In a servo motor's holding brake, a flat friction disc must turn with the shaft yet slide along it by 0.15 mm. Design the piece that couples the two; the disc's hole will be cut to match, with 0.1 mm of play. The shaft offers a seat 13.96 mm in diameter and 11 mm long, with a 4 x 4 x 10 mm key whose top stands 8.5 mm from the axis. The disc is 3.5 mm thick and its friction ring starts at 30 mm diameter. The piece must pass a fixed plate with a 25 mm bore. It carries 1.7 N m in both directions, turns at up to 6,000 rpm, and may let the disc rock by 0.6° at most. The disc is found blind at assembly. Yearly need: 50,000.

Rocking decides the form. A hexagon of 23.8 mm over corners with 0.1 mm of play across its flats would rock by about 1.0°. Eighteen straight-flanked teeth on a 22.5 mm pitch circle rock by 0.1 / 11.25 rad = 0.5°.

That meets the limit only if the hub is bonded to the shaft. Loose, the 0.06 mm of play beside the key would add 0.06 / 8.5 rad = 0.4°, 0.9° in all. Retaining compound fills this play and the 0.04 mm in the bore, and keeps the hub from sliding along its seat; the key takes the torque.

The teeth run from 21 to 23.8 mm, which leaves 0.6 mm a side in the plate's bore. At the pitch circle 1.7 N m is 151 N, or 8 N a tooth if all share.

Cutting such a spline on 50,000 pieces is slow, so the hub is pressed and sintered with spline and keyway in one stroke, and only the 14 mm bore is ground. The keyway reaches 8.8 mm from the axis, 0.3 mm above the key, and leaves 1.5 mm of wall at its corners. A 0.5 mm chamfer on one end helps the teeth find the disc; it ends in a 0.2 mm land for the punch.

The model, in CadQuery:

```python
"""Brake hub."""

import math
import cadquery as cq

HUB_SEAT_D = 14
HUB_KEY, HUB_KEYWAY_DEPTH = (4, 10), 2.5  # DIN 6885 A 4 x 4 x 10
LAND = 0.2
SPLINES, SPLINE_PITCH_D, SPLINE_ROOT_D, SPLINE_TIP_D, FLANK_ANGLE = 18, 22.5, 21, 23.8, 25
SPLINE_LEAD = 0.5
BRAKE_HUB_L = 11


def lean(depth, angle):
    return depth * math.tan(math.radians(angle))


def half_section(points):
    """A profile of (radius, z) points, to revolve about the axis."""
    return cq.Workplane("XZ").polyline(points).close()


def splined_shaft(length):
    """The hub's straight-flanked spline."""
    pitch, root, tip = SPLINE_PITCH_D / 2, SPLINE_ROOT_D / 2, SPLINE_TIP_D / 2
    half = math.pi * pitch / SPLINES / 2
    flank = [(x, half + lean(pitch - x, FLANK_ANGLE)) for x in (root - 0.3, tip + 0.3)]
    tooth = cq.Workplane("XY").polyline([(x, -y) for x, y in flank] + flank[::-1]).close().extrude(length).val()
    teeth = cq.Workplane("XY").polarArray(0, 90, 360, SPLINES).eachpoint(lambda loc: tooth.moved(loc))
    return (
        cq.Workplane("XY")
        .circle(root)
        .extrude(length)
        .union(teeth)
        .intersect(cq.Workplane("XY").circle(tip).extrude(length))
    )


HUB_KEYWAY = (HUB_KEY[0] + 0.06, HUB_SEAT_D / 2 - HUB_KEYWAY_DEPTH + HUB_KEY[0] + 0.3)


def brake_hub_bore(d, length):
    keyway = cq.Workplane("XY").center(0, HUB_KEYWAY[1] / 2).rect(*HUB_KEYWAY).extrude(length)
    return cq.Workplane("XY").circle(d / 2).extrude(length).union(keyway)


bore = HUB_SEAT_D

tip, land = SPLINE_TIP_D / 2, BRAKE_HUB_L - SPLINE_LEAD
lead = half_section(
    [(tip - LAND, land), (tip + 1, land), (tip + 1, BRAKE_HUB_L), (tip - LAND - SPLINE_LEAD, BRAKE_HUB_L)]
).revolve(360, (0, 0, 0), (0, 1, 0))

result = splined_shaft(BRAKE_HUB_L).cut(lead).cut(brake_hub_bore(bore, BRAKE_HUB_L))
```
